This shaft carries the roller arm inside a pallet truck's fork, about 13 mm above the dirt of the floor at its lowest neighbour. It turns with the arm in two greased bushes.

From the fork's middle: the bushes are 22 bore and 20 long, centred 74.3 out on each side. The arm's two plates are 12.7 thick, centred 56.7 out, with a close-fitting tube between them. A 5 mm spring pin through tube and shaft at the middle locks them together. The fork is 173 wide, and nothing may stand out of its sides.

The rod's thrust and the roller's load add up to 45 kN, half on each bush. The arm swings through about 57° at each lift. Grease must be supplied from outside, through drive-in nipples with a 6 mm shank and a head 1.5 high. 600 a year.

Each bush takes 22.5 kN on 22 x 20 mm, or 51 MPa, which a greased bush bears if the shaft is hard and smooth. Between bush and arm plate the shaft bends: 22.5 kN x 17.5 mm = 0.39 kN m, or 375 MPa in a 22 mm bar. Plain structural steel would yield, so I take 42CrMo4, turned, induction-hardened and ground to 21.96.

The length is 170. That leaves 1.5 at each side of the fork, which a nipple's head on a plain end would just fill while the arm stands in the middle. But the arm's plates end 63.1 out and the bushes begin 64.3 out, so arm and shaft can shift 1.2 to either side, and such a head would then stand 1.2 out of the fork. So each end has a counterbore 10 wide and 1.5 deep, which sinks the head flush and keeps it 0.3 inside the fork's side.

Each end has a 6 mm hole, 15 deep, for its nipple. A 3 mm cross hole meets it 74.3 from the middle, so the grease comes out at the centre of the bush. There the bending has mostly faded, and the hole costs little strength. The spring pin's 5 mm hole is at the middle, where the arm's tube shares the moment. Chamfers of 0.8 lead the shaft into the bushes.

The part in build123d (millimetres):

```python
"""Arm pivot. Grease goes from a nipple in each end to the middle of the bush there."""

from build123d import *

T10 = 9.53
T13 = 12.7
FORK_W = 173
PIN_D = 22
PIN_PLAY = 0.04
ARM_BUSH = 20
BAR_X = (FORK_W - T13) / 2
CHEEK_X = BAR_X - (T13 + T10) / 2
ARM_BUSH_X = CHEEK_X + (ARM_BUSH - T10) / 2             # the arm's bushes lie close beside its plates
NIPPLE_D = 6
SINK_D, SINK_DEPTH = 10, 1.5                            # sinks a nipple's head flush, so that it stays inside the fork when the arm shifts


def outline(*corners):
    """A face through corners (x, y), or (x, y, radius) where it is rounded; always counter-clockwise."""
    if sum(a[0] * b[1] - a[1] * b[0] for a, b in zip(corners, corners[1:] + corners[:1])) < 0:
        corners = corners[::-1]
    face = Face(Wire.make_polygon([c[:2] for c in corners]))
    for x, y, radius in (c for c in corners if len(c) == 3):
        face = face.fillet_2d(radius, [face.vertices().sort_by_distance((x, y, 0))[0]])
    return face


def turned(*corners):
    """Half the section of a round piece, (radius, z)."""
    return Plane.XZ * outline(*corners)


def seat(at, way):
    """A place whose z points that way."""
    return Plane(at, x_dir=(0, 1, 0) if abs(Vector(way).normalized().Y) < 0.9 else (1, 0, 0), z_dir=way).location


def pinned_shaft(d, length, holes=()):
    """A flush pin about its middle, cross-drilled for spring pins."""
    r, half = d / 2, length / 2
    with BuildPart() as shaft:
        revolve(turned((0, -half), (r - 0.8, -half), (r, 0.8 - half), (r, half - 0.8), (r - 0.8, half), (0, half)), Axis.Z)
        for z in holes:
            with Locations(seat((0, 0, z), (0, 1, 0))):
                Hole(5 / 2)
    return shaft.part


PIVOT_LENGTH = FORK_W - 3

with BuildPart() as pivot:
    add(pinned_shaft(PIN_D - PIN_PLAY, PIVOT_LENGTH, [0]))
    with Locations(*(seat((0, 0, s * PIVOT_LENGTH / 2), (0, 0, s)) for s in (1, -1))):
        CounterBoreHole(NIPPLE_D / 2, SINK_D / 2, SINK_DEPTH, 15)
    with Locations(*(seat((0, 0, s * ARM_BUSH_X), (0, 1, 0)) for s in (1, -1))):
        Hole(3 / 2)

result = pivot.part
```
